- Closes one end of a magnet pack, holds a plastic bearing that rides on the cylinder tube, and passes the pack's thrust on.
- Datum: the end face of the magnet stack. The last washer there is 51.94 mm outside and 40.69 mm inside.
- Sleeve around the stack: 52 mm bore, reaching 3.6 mm past the datum. It must not take the thrust.
- Bearing: 45.05 mm outside before pressing, 10.9 mm long.
- Tube through the middle: 39.69 mm.
- Carriage bore outside: 56.2 mm, with 0.3 mm of float wanted all round.
- A wiper holder, 55.6 mm in diameter, bears on the far face, 12.5 mm from the datum.
- Thrust 786 N; up to 1,450 N if the magnets are torn apart. 1,200 a year.

It is a short stepped ring under light stress, so I turn it from 6061 tube and anodise it.

A spigot 51.94 mm in diameter and 4 mm long enters the sleeve and stands on the stack. It is 0.4 mm longer than the sleeve's overhang, so the thrust comes through the stack. After chamfers the spigot's face is about 376 mm², which at 1,450 N sees 3.9 MPa. Behind it the body is 55.6 mm across, for the 0.3 mm float.

The bearing presses into a 45 mm seat, 11 mm deep, open toward the stack. The last washer's bore is smaller than the seat, so it shuts the bearing in. At the far end a 1.5 mm lip with a 41 mm bore backs the bearing and clears the tube by 0.66 mm.

CAD program (CadQuery, mm):

```python
"""Stack spacer. The face on z = 0 bears on the stack."""

import cadquery as cq

LEAD_IN = 0.5  # chamfer of the bearing seat and of both end faces' outer edges
EDGE = 0.3  # chamfer of the lip's bore
SHIM_D = 56
CENTRE_D = SHIM_D + 0.2
SLEEVE_ID = 52
OUTER_POLE_D = SLEEVE_ID - 0.06
SLEEVE_D = CENTRE_D - 0.6
SPACER_L, SPIGOT_L, SPACER_ID = 12.5, 4, 41
BEARING_SEAT_D, BEARING_SEAT_DEPTH = 45, 11


def sunk_hole(body, face, d, depth, lead=LEAD_IN):
    """A flat-bottomed hole with a 90 degree lead-in, in the middle of an end face."""
    body = body.faces(face).workplane(origin=(0, 0, 0)).hole(d, depth)
    return body.faces(face).edges(cq.selectors.RadiusNthSelector(0)).chamfer(lead)


spacer = (
    cq.Workplane("XY")
    .circle(OUTER_POLE_D / 2)
    .extrude(SPIGOT_L)
    .faces(">Z")
    .workplane()
    .circle(SLEEVE_D / 2)
    .extrude(SPACER_L - SPIGOT_L)
    .faces("<Z or >Z")
    .edges()
    .chamfer(LEAD_IN)
)
spacer = sunk_hole(spacer, ">Z", SPACER_ID, SPACER_L, EDGE)
# the last pole washer shuts the bearing in
spacer = sunk_hole(spacer, "<Z", BEARING_SEAT_D, BEARING_SEAT_DEPTH)

result = spacer
```
